- Leads 250 A out of a switch pole, from a fixed contact inside to a cable lug or copper bar outside. It must also carry 8 kA for 1 s.
- All distances are from the rotor's axis, along the terminal.
- Contact tongue: a copper plate 5 mm thick that stands square across the terminal, on its centre line, from 24 to 42 mm.
- Housing: a pocket 26.2 mm wide from 31.9 to 47.6 mm, then an end wall with a slit 20.2 mm wide. Pocket and slit are 5.3 mm high at the middle. The wall's rim ends at 51 mm.
- The housing must hold the terminal against push and pull, and against the torque of its M8 bolt.
- Cable lugs for 120 mm² reach 14 mm past their bolt hole toward the housing.
- Yearly need: 9,600.

At 250 A the section decides the shape. Outside the bolted joint, a flat bar of 20 x 5 mm gives 100 mm², or 2.5 A/mm², and warms by about 40 K in the 8 kA second. ETP copper conducts well, and 9,600 flat pieces a year suit a blanking tool.

The inner end has a slot 5.1 mm wide and 10 mm deep for the tongue, which is hard-soldered in. At 20 mm width the slot would leave only 75 mm² beside it. The shoulders are therefore 26 mm wide, which keeps 104 mm². They also lie behind the housing's wall, so neither a pull on the cable nor the bolt's torque can move the terminal.

The 9 mm hole is 65 mm from the axis: 51 mm to the rim plus the lug's 14 mm. Any nearer, the lug would ride on the housing. Silver, applied after soldering, keeps the bolted face from oxidising.

CAD program (build123d, mm):

```python
"""Terminal. Its shoulders lie behind the housing's wall, and its slot takes the tongue."""

from build123d import *

SWITCH_H = 100
POLE_WALL = 2.5
BAR_W = 20
BAR_T = 5
BOLT_HOLE = 9
TERMINAL_HOLE, TERMINAL_END, TERMINAL_ROOT, SHOULDER_W = 65, 76, 32, 26  # a 120 mm2 cable lug reaches 14 past its hole
TONGUE_V = (24, 42)


def outline(points):
    """A polygon; a corner given as (x, y, radius) is rounded."""
    with BuildSketch(mode=Mode.PRIVATE) as sketch:
        with BuildLine():
            Polyline(*[p[:2] for p in points], close=True)
        make_face()
        for x, y, radius in (p for p in points if len(p) == 3):
            fillet(sketch.vertices().sort_by_distance((x, y, 0))[0], radius)
    return sketch.sketch


def both_sides(half):
    """The points of a profile's right half, followed by their mirror images."""
    return half + [(-p[0], *p[1:]) for p in reversed(half)]


def pad(sketch, start, end, on=Plane.XY, taper=0, mode=Mode.ADD):
    """Extrudes a sketch on a plane, from one height over it to another; taper narrows it on the way."""
    way = on.z_dir if end > start else -on.z_dir
    faces = [on.offset(start) * face for face in sketch.faces()]
    extrude([f if f.normal_at().dot(way) > 0 else -f for f in faces], abs(end - start), taper=taper, mode=mode)


wall = SWITCH_H / 2 - POLE_WALL
with BuildPart() as terminal:
    half = [(BAR_T / 2 + 0.05, TONGUE_V[1]), (BAR_T / 2 + 0.05, TERMINAL_ROOT, 1), (SHOULDER_W / 2, TERMINAL_ROOT, 1.5), (SHOULDER_W / 2, wall, 1), (BAR_W / 2, wall), (BAR_W / 2, TERMINAL_END, 2.5)]
    pad(outline(both_sides(half)), -BAR_T / 2, BAR_T / 2)
    with Locations((0, TERMINAL_HOLE)):
        Hole(BOLT_HOLE / 2)

result = terminal.part
```
